This conductor feeds one phase of a servo motor: 40 A rated, 100 A in short peaks, arriving at one lead and splitting equally to two coil pairs. It stands on edge in a moulded groove 1.7 mm wide, at a mean radius of 65.5 mm. Measured from the groove's floor, the ribs beside it are 5 mm high and the potting resin will reach 10.8 mm. Two coil ends, each a pair of 1.5 mm wires side by side, cross the ribs radially at 0° and 180°; the 6 mm² lead does so at 97°. All three are to be fused to the bar on the bench. Needed: 5,000 a year.

The lead comes in near the middle of the half circle, so each arm carries only 20 A. A section of 1.5 x 4 mm gives 3.3 A/mm² at rated load and 8.3 A/mm² in peaks, which copper takes easily inside resin.

The bar is stamped flat with its forks and then rolled to 65.5 mm. At 1.5 mm it has 0.1 mm on each side in its groove. It runs 6° past the end forks, 192° in all.

Each connection is an upright fork, 7.2 mm wide with a 3.2 mm slot, which takes two wires side by side or the stripped lead. The slot's floor is at 5.4 mm, so wires cross the 5 mm ribs without bending. The tines are 2 mm wide, stand free above the ribs where the fusing tool can close them, and end at 9.5 mm, 1.3 mm under the resin.

The model, in FreeCAD:

```python
"""U bar."""

import math

import FreeCAD as App
import Part
from FreeCAD import Vector

BUS_T, BUS_H, BUS_RUN_ON = 1.5, 4, 6
FORK_W, FORK_SLOT, FORK_FLOOR, FORK_H = 7.2, 3.2, 5.4, 9.5  # takes a coil's two wires or a 6 mm2 lead
BUS_BARS = {"star": (61.5, (30, 90, 150, 210, 270, 330)), "U": (65.5, (0, 180)), "V": (69.5, (60, 240)), "W": (73.5, (-60, 120))}  # radius, coils served
PHASE_FORKS = {"U": 97, "V": 83, "W": 90}

ORIGIN, Z = Vector(0, 0, 0), Vector(0, 0, 1)


def figure(corners, x):
    """An upright face at x through square corners (y, z) or (y, z, fillet radius)."""
    points = [Vector(x, c[0], c[1]) for c in corners]
    bends = []
    for i, corner in enumerate(corners):
        p = points[i]
        r = corner[2] if len(corner) > 2 else 0
        back = (points[i - 1] - p).normalize() * r
        ahead = (points[(i + 1) % len(points)] - p).normalize() * r
        bends.append((p + back, p + (back + ahead) * (1 - math.sqrt(0.5)), p + ahead, r))
    edges = []
    for i, (first, middle, last, r) in enumerate(bends):
        if r:
            edges.append(Part.Arc(first, middle, last).toShape())
        edges.append(Part.LineSegment(last, bends[(i + 1) % len(bends)][0]).toShape())
    return Part.Face(Part.Wire(edges))


FORK = [(-FORK_W / 2, BUS_H), (-FORK_W / 2, FORK_H, 0.8), (-FORK_SLOT / 2, FORK_H, 0.8), (-FORK_SLOT / 2, FORK_FLOOR, 0.8),
        (FORK_SLOT / 2, FORK_FLOOR, 0.8), (FORK_SLOT / 2, FORK_H, 0.8), (FORK_W / 2, FORK_H, 0.8), (FORK_W / 2, BUS_H)]


def bus_layout(name):
    """A bar's radius, the angles at which it starts and ends, and those of its forks."""
    radius, coils = BUS_BARS[name]
    forks = sorted([*coils, PHASE_FORKS[name]] if name in PHASE_FORKS else coils)
    return radius, coils[0] - BUS_RUN_ON, coils[-1] + BUS_RUN_ON, forks


name = "U"

radius, start, end, forks = bus_layout(name)

# the outline seen from the side: a disc as high as the bar, with the forks on it
fork = figure(FORK, radius - BUS_T).extrude(Vector(2 * BUS_T, 0, 0))
outline = Part.makeCylinder(radius + 2 * BUS_T, BUS_H).multiFuse([fork.rotated(ORIGIN, Z, angle) for angle in forks])

# the curved strip, taller than the forks, that is trimmed to that outline
inner, outer, top = radius - BUS_T / 2, radius + BUS_T / 2, FORK_H + 1
section = Part.Face(Part.makePolygon([Vector(inner, 0, 0), Vector(outer, 0, 0), Vector(outer, 0, top), Vector(inner, 0, top), Vector(inner, 0, 0)]))
strip = section.rotated(ORIGIN, Z, start).revolve(ORIGIN, Z, end - start)

result = strip.common(outline)
Part.show(result)
```
